This cover closes the front of a therapy trainer's arm drive, where patients' hands pass all day. It must keep fingers and drips away from gears, and come off for service while the shaft stays in place.

Datum: centre of the arm shaft; x sideways, y rearward along the drive's floor, z square to it.
- Floor: top at z -35, front edge at y -43; on the trainer it falls 12° to the rear. Side plates stand on its edges, with inner faces at x ±62. At the shaft they reach up to z 0, with a notch of 12 mm radius round it.
- Shaft: 20 mm, passing out through both sides.
- Screws: on both sides at (y, z) = (80, -22) and (98, 2), 2.9 mm tapping screws. They pass through side plate and flank into plastic bosses, 14 mm across and 8 mm long, that are bonded inside the cover.
- Inside: a 63 mm gear wheel on the shaft; a bearing block on each side, out to x ±55, the left one up to z 37; a gearbox of 25 mm radius round y 41, z 19; from it a 48 mm motor runs rearward at x -16, z 19, with leads beside it.
- A rear cover, with its ridge at z 75, is put on from behind and is to butt against this one. Its front edge is cut square to the floor, at y 120.

Yearly need: 600.

A deep shell of which 600 a year are needed suits vacuum forming: one simple mould, 6 mm ABS sheet, and a router for the openings. With 50 mm of sheet free all round the mould, the draw stretches it to nearly twice its area, which leaves walls of about 3 mm on average. It must leave the mould, so the flanks lean in by 1.5°. The rear wall is square to the floor and the front wall leans in by 3.9°, so the mould is tipped forward by 2°, which gives each of them about 2° of draft.

The cover is lowered from above. Its shaft openings are therefore slots, 24 mm wide and open at the bottom, with 2 mm of room round the shaft. Below the shaft the side plates close them. The flanks drop between the side plates with 0.5 mm of play on each side, and the lower edge ends 0.15 mm above the floor, so no finger gets in. The width of a formed shell varies by some tenths of a millimetre, so with 0.1 mm of play some covers would jam. The rear cover's designer is asked for the same 0.5 mm, so that the flanks line up.

The rear wall stiffens the open end and gives the rear cover a face to butt against. It stands at y 120, square like the rear cover's edge. If it leaned by 2°, the gap would grow from 0.8 mm at the floor to 4.5 mm at the ridge, and drips could fall through it onto the motor. On the flanks, the rear cover's 3 mm edge meets the rounding of this wall's edges. A rounding of 9 mm would leave at least 2.3 mm open there; one of 4 mm, which is 1 mm on the mould, leaves about 0.1 mm. For service, this cover can be lifted off with the rear one in place. An opening up to 102 mm wide lets motor and leads through. It ends at z 68, below the rear cover's ridge, and so stays hidden.

The roof rises from the front to about z 87 just before the joint, above the gearbox's top at z 44. Edges are rounded for passing hands. Each flank has two 3.4 mm screw holes.

The model, in build123d:

```python
"""Front head cover."""

import functools
import math
from build123d import *

SIDES = (1, -1)  # right, left
COVER_WALL, SEAM = 3, 0.15  # formed covers, and the play at their trimmed edges
CLEAR = {3: 3.4, 4: 4.5, 5: 5.5, 6: 6.6, 8: 9, 10: 11}  # clearance holes, ISO 273 medium
HEAD_TILT = 12
FLOOR_Z = -40
FLOOR_T = 5
FLOOR_HALF = 62
FLOOR_TOP = FLOOR_Z + FLOOR_T
SHAFT_NOTCH = 24
HEAD_DRAFT, COVER_JOINT, SKIRT_Z, SKIRT_HALF = 1.5, 120, -54, 50
FRONT_COVER_SIDE = [(-46, -60), (-38, 57, 42), (COVER_JOINT, 90, 12), (COVER_JOINT, -60)]  # square at the joint; the mould is tipped forward by 2 degrees for draft
COVER_OPENING = [(20, 68, 6), (51, 22, 6), (51, -60)]  # in the front cover's rear wall
RIDGE_Z, LEAD_HOLE, LEAD_HOLE_AT, LEAD_SLOT = 75, 7, (14, 126), 5  # rear cover only: the hand control's lead is laid in from its edge
REAR_COVER_RIDGE = [(60, RIDGE_Z), (205, RIDGE_Z, 90), (280, 22, 70), (292, -75), (60, -75)]
REAR_COVER_FLANK = [(60, 22), (205, 20, 60), (272, -5, 30), (283, -75), (60, -75)]
RIDGE_HALF = 27
COVER_SCREWS = [(80, -22), (98, 2), (140, -20), (250, -20)]  # two on each side for each cover


def polar(centre, radius, angle):
    return centre[0] + radius * math.cos(math.radians(angle)), centre[1] + radius * math.sin(math.radians(angle))


def corners(points, closed):
    """Each point with its radius, and the directions in which the line arrives and leaves."""
    spots = [Vector(p[0], p[1]) for p in points]
    for k, (spot, point) in enumerate(zip(spots, points)):
        come, go = spot - spots[k - 1], spots[(k + 1) % len(spots)] - spot
        if not closed:
            come, go = go if k == 0 else come, come if k == len(spots) - 1 else go
        yield spot, point[2] if len(point) > 2 else 0, come.normalized(), go.normalized()


def line_through(points, closed=False):
    """A third figure rounds that corner."""
    edges, ends = [], []
    for spot, radius, come, go in corners(points, closed):
        half = math.radians(come.get_angle(go)) / 2
        start, end = spot - come * radius * math.tan(half), spot + go * radius * math.tan(half)
        ends.append((start, end))
        if radius:
            edges.append(Edge.make_three_point_arc(start, spot + (go - come).normalized() * radius * (1 / math.cos(half) - 1), end))
    return Wire(edges + [Edge.make_line(ends[k - 1][1], ends[k][0]) for k in range(0 if closed else 1, len(ends))])


def outline(points):
    """A face inside the points."""
    face = Face(line_through(points, True))
    return face if face.normal_at().Z > 0 else -face


def shifted(points, by, closed=False):
    """The same line, moved to its left."""
    moved = []
    for spot, radius, come, go in corners(points, closed):
        spot += Vector(-come.Y - go.Y, come.X + go.X) * (by / (1 + come.dot(go)))
        moved.append((spot.X, spot.Y, radius and radius - math.copysign(1, come.cross(go).Z) * by))
    return moved


def both_halves(half):
    return [(-p[0], *p[1:]) for p in half[::-1] if p[0]] + list(half)


def plane(origin, z_dir, x_dir=None):
    return Plane(origin=origin, z_dir=z_dir, x_dir=x_dir)


def at(origin, z_dir=(0, 0, 1), x_dir=None):
    return Location(plane(origin, z_dir, x_dir))


def cover_half_width(z):
    return FLOOR_HALF - 0.5 - (z - FLOOR_TOP) * math.tan(math.radians(HEAD_DRAFT))  # a formed shell's width varies by some tenths


@functools.cache
def nose_cover_body(wall):
    """The head's front cover as a solid; its shoulders run level."""
    tilt = math.radians(HEAD_TILT)
    shoulders = lambda lift: both_halves([(46, 75 + lift), (cover_half_width(30 + lift), 30 + lift, 60), (cover_half_width(-90), -90)])[::-1]
    with BuildPart() as body:
        extrude(Plane.YZ * outline(shifted(FRONT_COVER_SIDE[::-1], wall, True)), 80, both=True)
        loft([Plane.XZ.offset(-y) * outline(shifted(shoulders(y * math.tan(tilt)), wall, True)) for y in (-60, 140)], ruled=True, mode=Mode.INTERSECT)
        flanks = body.faces().filter_by(lambda f: abs(f.normal_at().X) > 0.5)
        fillet([e for e in body.edges() if e.center().Z > -50 and sum(e in f.edges() for f in flanks) == 1], 4 - wall)  # no more, so that the rear cover's edge meets the rear wall
    return body.part


@functools.cache
def tail_cover_body(wall):
    """The head's rear cover as a solid: a ridge, and a facet down to each flank."""
    ridge = outline(shifted(REAR_COVER_RIDGE[::-1], wall, True))
    flank = outline(shifted(REAR_COVER_FLANK[::-1], wall, True))
    sides = both_halves([(cover_half_width(90) - wall, 90), (cover_half_width(-90) - wall, -90)])
    with BuildPart() as body:
        loft([Plane.YZ.offset(s * (x - wall / 2)) * face for s, x, face in ((-1, FLOOR_HALF + 2, flank), (-1, RIDGE_HALF, ridge), (1, RIDGE_HALF, ridge), (1, FLOOR_HALF + 2, flank))], ruled=True)
        extrude(Plane.XZ * outline(sides), -400, mode=Mode.INTERSECT)
        fillet([e for e in body.edges() if e.center().Z > -70 and e.center().Y > 70 and abs(e.center().X) > 20 and abs(e.tangent_at(0.5).X) < 0.3], 9 - wall)
    return body.part


SHAFT_SLOT = both_halves([(SHAFT_NOTCH / 2, SHAFT_NOTCH / 2, SHAFT_NOTCH / 2 - 1), (SHAFT_NOTCH / 2, -50)])
CHEEK_RELIEF = [(100, -70), (310, -70), (310, FLOOR_TOP), (100, FLOOR_TOP)]


def across(x, place=(0, 0), way=1, angle=0):
    """On an axis along x through place (y, z): z points that way, and x at the angle in the side view."""
    return at((x, *place), (way, 0, 0), (0, *polar((0, 0), 1, angle)))


front = True

body = nose_cover_body if front else tail_cover_body
with BuildPart() as cover:
    add(body(0))
    add(body(COVER_WALL), mode=Mode.SUBTRACT)
    with Locations((0, -100, FLOOR_TOP + SEAM) if front else (0, COVER_JOINT, SKIRT_Z)):
        Box(200, 300, 200, align=(Align.CENTER, Align.MIN, Align.MIN), mode=Mode.INTERSECT)
    for s in SIDES:
        extrude(Plane.YZ.offset(s * SKIRT_HALF) * outline(SHAFT_SLOT if front else CHEEK_RELIEF), s * 30, mode=Mode.SUBTRACT)
    with Locations(*[across(0, p) for p in (COVER_SCREWS[:2] if front else COVER_SCREWS[2:])]):
        Hole(CLEAR[3] / 2)
    if front:
        extrude(Plane.XZ.offset(-COVER_JOINT) * outline(both_halves(COVER_OPENING)), 12, both=True, mode=Mode.SUBTRACT)
    else:
        with BuildSketch(Plane.XY.offset(RIDGE_Z)):
            with Locations(LEAD_HOLE_AT):
                Circle(LEAD_HOLE / 2)
                Rectangle(LEAD_SLOT, 2 * LEAD_HOLE, align=(Align.CENTER, Align.MAX))
        extrude(amount=2 * COVER_WALL, both=True, mode=Mode.SUBTRACT)

result = cover.part
```
